At each end of its travel a lift carriage must land on rubber, and this part holds two buffers behind the carriage plate. From the plate's back, a rail pad lies 45 mm away and carries, against a shoulder 3 mm high, a rail 28 mm wide, whose top is 19 mm from the plate. A fixed stop on the pad reaches 60 mm to each side of the rail's centre and 40 mm out from the pad. The buffers are 40 mm across with M8 x 15 studs. Each takes 57 J in 16 mm of travel. An even spring would end at 7 kN, but rubber stiffens when squeezed to half its height, so it may push with about 10 kN along the rail. The carriage plate offers two M8 clearance holes 50 mm apart. We need 120 a year.

The bar has to straddle the rail, so I saw S235 flat to 110 x 40 x 20 mm and mill a notch into its outer edge. The notch is 32 mm wide and starts 16 mm from the carriage, which leaves 2 mm beside the rail and 3 mm over it. The bar itself ends 5 mm short of the pad and 2 mm short of its shoulder.

The buffers' threads are 76 mm apart and 23 mm out. Their rubber then reaches 58 mm to each side, within the stop's 60, and at rest misses the carriage by 3 mm. Squeezed by 16 of its 32 mm, it swells to about 57 mm across and rubs on the plate, the pad and the rail. After a hard landing the buffers must be looked over, and torn ones replaced.

The 20 mm thickness takes the whole stud. It also gives the two M8 mounting screws a lever of 10 mm: 20 kN at 23 mm is 460 N m, or 23 kN in each screw. That is above an 8.8 screw's proof load of 21 kN, so the screws must be 12.9, with 35 kN. A hard landing may still shift the bar until the screws touch their holes. Each then takes up to 10 kN of shear as well, which together counts as 29 kN of pull and leaves about 20% for rubber that is pinched and so pushes harder. I accept this for a rare event.

CAD program (CadQuery, mm):

```python
"""Buffer bar. y runs from the carriage's back toward the rail pad, and the buffers stand on top."""

import cadquery as cq

BUFFER = dict(m=8)
BUFFER_BAR = dict(l=110, h=40, t=20, notch=(32, 24), dx=50, buffers=76, out=23)  # straddles the rail behind the carriage
PITCH = {4: 0.7, 5: 0.8, 6: 1, 8: 1.25, 10: 1.5, 12: 1.75, 16: 2}
TAP_DRILL = {4: 3.3, 5: 4.2, 6: 5, 8: 6.8, 10: 8.5, 12: 10.2, 16: 14}


def tapped(body, face, m, depth):
    """Blind threads at the points of `face`, drilled three pitches deeper."""
    points = [p.toTuple() for p in face.vals()]
    return (
        body.copyWorkplane(cq.Workplane(face.plane))
        .pushPoints([face.plane.toLocalCoords(cq.Vector(p)).toTuple()[:2] for p in points])
        .cboreHole(TAP_DRILL[m], m, depth, depth + 3 * PITCH[m])
    ) if False else (
        body.copyWorkplane(face)
        .rarray(BUFFER_BAR["dx"], 1, 2, 1)
        .cboreHole(TAP_DRILL[m], m, depth, depth + 3 * PITCH[m])
    )


b = BUFFER_BAR
bar = (
    cq.Workplane("XY")
    .box(b["l"], b["h"], b["t"], centered=(True, False, True))
    .cut(cq.Workplane("XY", origin=(0, b["h"], 0)).box(b["notch"][0], 2 * b["notch"][1], b["t"]))
    .copyWorkplane(cq.Workplane("XY", origin=(0, b["out"], b["t"] / 2)))
    .rarray(b["buffers"], 1, 2, 1)
    .hole(BUFFER["m"])
)
bar = tapped(bar, cq.Workplane("XZ"), 8, 18)

result = bar
```
